Dust from the robot is sucked up through a duct inside the dock's tower and forward into the bag. The duct is made as two mirrored halves that join in the plane of its two axes; please design the left one.

Datum: the lower spigot's axis, at the floor it stands on. This spigot is vertical, 32.1 mm outside at its root and 11 mm high, and tapers by half a degree a side. Its bore is 27.7 mm at the mouth. The upper spigot is alike but horizontal. Its axis is 194 mm above the floor, and it points backward from a wall 41.5 mm ahead of the datum. The duct slips over both.

The air inside is up to 15 kPa below the outside, and carries grit, hair and fluff. Keep within 30 mm of the axes. Yearly need: 300,000.

A bent pipe can't be moulded whole without a core that turns out of the bend. Half a pipe draws straight off a plain core, so I mould a half shell in polypropylene and weld it to its mirror image.

The bore is 32 mm, so the pipe slides over the tapered spigots and tightens at their roots, with 10 mm of overlap at each end. It runs straight up and turns forward on a 30 mm centre-line radius. The inside of the bend then keeps a radius of 14 mm, with no corner for hair to catch on. Just past the bend, though, the upper spigot's blunt end faces the stream as a step of 2.1 mm, and hair can catch there. The spigot belongs to the tower, so I'm asking the tower's designer for an inside bevel at its mouth, 1.5 mm deep over 3 mm of its length. That leaves an edge of 0.6 mm with a slope behind it, and the duct itself stays as it is.

The wall is 2 mm. At 15 kPa its hoop stress is 0.015 x 17 / 2 = 0.13 MPa, so stiffness in handling and width for the weld decide the thickness. The outside is 36 mm, well within the room. The joint faces are plain, without tongue or pegs, so the welding fixture must line the halves up. A hot plate melts away about 0.5 mm of each half. With exact halves that would close the bore to 31 mm across the joint, too tight for the spigots' 31.9 mm mouths, so each joint face stands 0.5 mm beyond the middle of the pipe. The wall curls in by less than 0.01 mm there, and the half still draws off its core. After welding, the bead is reamed out of both ends to 32 mm.

CAD program (CadQuery, mm):

```python
"""Left riser half, on +x; -y is forward and +z up. The brief's datum lies at (0, -42, 31)."""

import cadquery as cq

DOCK_WALL = 3.5
SHOULDER_Z = 31
RISER, RISER_TOP, RISER_D, RISER_BEND = (-115, -42), 225, 32, 30
CHAMBER_BACK = 87
WELD_STOCK = 0.5  # melts off each joint face in welding


def make_left_riser_half():
    y, end, elbow = RISER[1], -CHAMBER_BACK + DOCK_WALL + 1, RISER_TOP - RISER_BEND
    path = (
        cq.Workplane("YZ")
        .moveTo(y, SHOULDER_Z + 1)
        .lineTo(y, elbow)
        .tangentArcPoint((y - RISER_BEND, RISER_TOP), relative=False)
        .lineTo(end, RISER_TOP)
    )
    pipe = (
        cq.Workplane("XY", origin=(0, y, SHOULDER_Z + 1))
        .circle((RISER_D + 4) / 2)
        .circle((RISER_D + 0.02) / 2)
        .sweep(path)
    )
    # once welded, the halves meet at x = 0
    half = cq.Workplane("XY", origin=(-WELD_STOCK, y, 0)).box(
        RISER_D, 200, 2 * RISER_TOP, centered=(False, True, False)
    )
    return pipe.intersect(half)


result = make_left_riser_half()
```
